Signal lights shine through slots in the front cover of an indoor vehicle, one at each side, so 400 lenses are needed a year. Seen from ahead, a slot is 92 mm wide and 13 mm high with 3 mm corners, its middle 253 mm from the vehicle's centre line, and it is cut straight fore and aft. The cover is 3 mm thick. In plan its outside follows a 700 mm radius centred on the centre line, which runs into a 100 mm corner radius 262 mm out. A flexible light strip, 10 mm high, sticks to the lens from behind. The lens should end flush with the cover and can't be pushed out forwards.

The slot runs round the cover's corner, so the outside of the lens falls back by about 45 mm from one end to the other. A flat strip can't follow that, and 400 a year don't pay for a mould. I print it in translucent resin.

The front part fills the cover's 3 mm and takes its curve, so it ends flush. It is 0.3 mm smaller than the slot all round, and its sides run straight fore and aft, so it slides in from behind. A 2 mm flange reaches 3 mm beyond the slot on every side: it stops the lens from coming out forwards and gives the glue its area. The back is a smooth curve on which the light strip lies flat.

Top and bottom are alike, so the same lens, turned over, fits the other side.

The part in build123d (millimetres):

```python
"""Light lens."""

import functools
import math
from build123d import *

SIDES = (-1, 1)  # left, right
BODY = (461, 325, 700, 100)  # in plan: half length, half width, radius of the bowed ends, corner radius
SEAM_X, SEAM_GAP = 335, 1
COVER_T = 3
LIGHT_Y = 253
LIGHT_W = 92
LIGHT_H = 13
LIGHT_R = 3
LENS_PLAY = 0.3
LENS_FLANGE = 3
LENS_FLANGE_T = 2


@functools.cache
def plan(shape, inset=0.0):
    """Straight sides, bowed ends and round corners."""
    half_length, half_width, bow, corner = (size - inset for size in shape)
    centre = half_length - bow
    x = centre + math.sqrt(bow ** 2 - half_width ** 2)
    with BuildSketch() as outline:
        with BuildLine():
            for s in SIDES:
                ThreePointArc((s * x, -half_width), (s * half_length, 0), (s * x, half_width))
                Line((-x, s * half_width), (x, s * half_width))
        make_face()
        fillet(outline.vertices(), corner)
    return outline.sketch


def band(shape, outer, inner, beyond):
    """The strip between two insets of a plan, at the front, ahead of x = -beyond."""
    with BuildSketch() as strip:
        add(plan(shape, outer))
        add(plan(shape, inner), mode=Mode.SUBTRACT)
        split(bisect_by=Plane.YZ.offset(-beyond), keep=Keep.BOTTOM)
    return strip.sketch


COVER_END = SEAM_X + SEAM_GAP


def light_slot(grow=0.0):
    with BuildSketch() as slot:
        RectangleRounded(LIGHT_W + 2 * grow, LIGHT_H + 2 * grow, LIGHT_R + grow)
    return slot.sketch


def light_layer(outer, inner, grow):
    """What lies behind a light's slot between two insets of the body, about z = 0."""
    with BuildPart() as layer:
        extrude(band(BODY, outer, inner, COVER_END), LIGHT_H, both=True)
        extrude(Plane.YZ * Pos(LIGHT_Y, 0) * light_slot(grow), -BODY[0], mode=Mode.INTERSECT)
    return layer.part


with BuildPart() as lens:
    add(light_layer(0, COVER_T, -LENS_PLAY))
    add(light_layer(COVER_T, COVER_T + LENS_FLANGE_T, LENS_FLANGE))

result = lens.part
```
